Each of the two hold-down arms on an aircraft tug swings on a fixed 30 mm pin. We need the bearing housing at the arm's foot, 40 a year.

The arm is a welded box with two 10 mm side plates, 80 mm apart on the inside, and the housing has to join both. The pin is held in two lugs whose inner faces are 113 mm apart; the arm must turn freely between them without rattling sideways. Two wrapped bushes, 34 mm outside and 30 mm long, run on the pin and need a firm seat that they can't creep out of toward the middle.

The load on the pin reaches about 11 kN, at a slow swing of 64°. The arm works outdoors and gets no regular greasing. Welding heat will distort whatever you finish beforehand.

One turned sleeve of S355 goes through both side plates and is welded to each, so the two bushes share one solid housing.

It is 112 mm long, which leaves 0.5 mm to each lug, and it stands 6 mm proud of each side plate, so there is room for the weld. The outside is 56 mm, with 11 mm of wall around the 34 mm seats.

Each end has a seat 30 mm deep that ends at a shoulder, because the bore between them is only 32 mm. A bush pressed home can't wander inward. With both bushes carrying, 11,000 / (2 × 30 × 30) is about 6 MPa, little for a dry-running lining.

The sleeve is first turned with the 32 mm bore right through. The seats are bored to size only after welding, so they end up round and in line. Small lead-ins help the bushes in.

The model, in FreeCAD:

```python
"""Arm hub."""

import FreeCAD as App
import Part
from FreeCAD import Vector

BUSH = {30: (34, 30), 40: (44, 40), 60: (65, 50), 70: (75, 40)}  # ISO 3547 wrapped bushes: seat, length
SEAT_STOCK = 2
ARM_PIN = 30
ARM_HUB = 56
ARM_INSIDE = 80
ARM_CHEEK = 10


def turned(profile):
    """A body of revolution about z from (diameter, z) corners."""
    points = [Vector(d / 2, 0, z) for d, z in profile]
    face = Part.Face(Part.makePolygon(points + points[:1]))
    return face.revolve(Vector(0, 0, 0), Vector(0, 0, 1), 360)


def hub(d, bore, length):
    # A turned sleeve with a lead-in at each end
    return turned([(bore + 2, 0), (d - 2, 0), (d, 1), (d, length - 1), (d - 2, length), (bore + 2, length), (bore, length - 1), (bore, 1)])


def bush_seats(seat, depth, length):
    return [
        turned([(0, end), (seat + 1, end), (seat, end + way * 0.5), (seat, end + way * depth), (0, end + way * depth)])
        for end, way in ((0, 1), (length, -1))
    ]


ARM_HUB_L = ARM_INSIDE + 2 * ARM_CHEEK + 12
d = ARM_HUB
bush = BUSH[ARM_PIN]
length = ARM_HUB_L

# A hub with a seat and a shoulder for a bush at each end
piece = hub(d, bush[0] - SEAT_STOCK, length)
for seat in bush_seats(*bush, length):
    piece = piece.cut(seat)

result = piece.removeSplitter()
Part.show(result)
```
